Please design the inner arm tube of a six-rotor drone; 12,000 a year. Distances are from the aircraft's centre.

Its neighbours are all made for a 35 mm square outside with 8 mm corners. A clamp holds it on two 10 mm saddles centred at 118 and 158 mm, against a stop at 113 mm, with one M3 screw from above and one from below at 138 mm. At the far end it sits in a hinge socket whose floor is at 316 mm, held by epoxy and M3 screws at 278 and 308 mm, from the top and both sides. No nut can be reached inside.

The rotor, 702 mm out, lifts with up to 96 N. Two 4 mm leads and a 2.5 mm lead lie inside in loose turns. Rain can get in at the hinge, and a seal covers the tube from 163 to 184 mm. It is washed daily.

Bending is greatest at the clamp's outer edge: 96 N x (0.702 - 0.163) m = 52 N m. A plain 1.2 mm wall is enough there, at about 35 MPa, but it would hold little more than two turns of an M3 thread.

So the section is extruded in 6063-T6 with a land inside each of its four sides. The metal is 3.4 mm thick at the lands, nearly seven turns, and every screw sits on one. The lands are only 7 mm wide at their root, so the leads keep their room.

The tube is sawn to 203 mm, from the clamp's stop to the socket's floor, then drilled and tapped: two holes for the clamp and six for the hinge. Two 3 mm drain holes at 195 mm, clear of the seal, go through the thin wall on either side of the bottom land, where water collects. Anodising is masked.

The part in CadQuery (millimetres):

```python
"""Inner tube."""

import cadquery as cq

FOLD_R = 330
TUBE_ROOT = 113
SADDLE_X = (118, 158)
CLAMP_LOCK_X = sum(SADDLE_X) / 2
INNER = 35
INNER_CORNER = 8
INNER_WALL = 1.2
INNER_LAND = 3.4
DRAIN_X = 195
TUBE_STOP = -14
HINGE_SCREW_X = (-52, -22)
HOLE_D = 3

INNER_X = (TUBE_ROOT, FOLD_R + TUBE_STOP)
LENGTH = INNER_X[1] - INNER_X[0]
HINGE_SCREWS = [(FOLD_R + x, 0) for x in HINGE_SCREW_X]
DRAINS = [(DRAIN_X, y) for y in (6.5, -6.5)]  # what runs in at the open fold drains here


def inner_tube():
    """Each side has a land inside for the screws' threads."""
    wall, land = INNER / 2 - INNER_WALL, INNER / 2 - INNER_LAND
    section = cq.Workplane("YZ", origin=(INNER_X[0], 0, 0))
    body = section.rect(INNER, INNER).extrude(LENGTH).edges("|X").fillet(INNER_CORNER)
    bore = section.rect(2 * wall, 2 * wall).extrude(LENGTH).edges("|X").fillet(INNER_CORNER - INNER_WALL)
    rib = section.polyline([(wall, -3.6), (wall, 3.6), (land, 2.4), (land, -2.4)]).close().extrude(LENGTH)
    for angle in (0, 90, 180, 270):
        bore = bore.cut(rib.rotate((0, 0, 0), (1, 0, 0), angle))
    return body.cut(bore)


top_holes = (
    cq.Workplane("XY")
    .pushPoints([(CLAMP_LOCK_X, 0), *HINGE_SCREWS])
    .circle(HOLE_D / 2)
    .extrude(INNER)
)
bottom_holes = (
    cq.Workplane("XY")
    .pushPoints([(CLAMP_LOCK_X, 0), *DRAINS])
    .circle(HOLE_D / 2)
    .extrude(-INNER)
)
side_holes = (
    cq.Workplane("XZ")
    .pushPoints(HINGE_SCREWS)
    .circle(HOLE_D / 2)
    .extrude(INNER, both=True)
)

result = inner_tube().cut(top_holes).cut(bottom_holes).cut(side_holes)
```
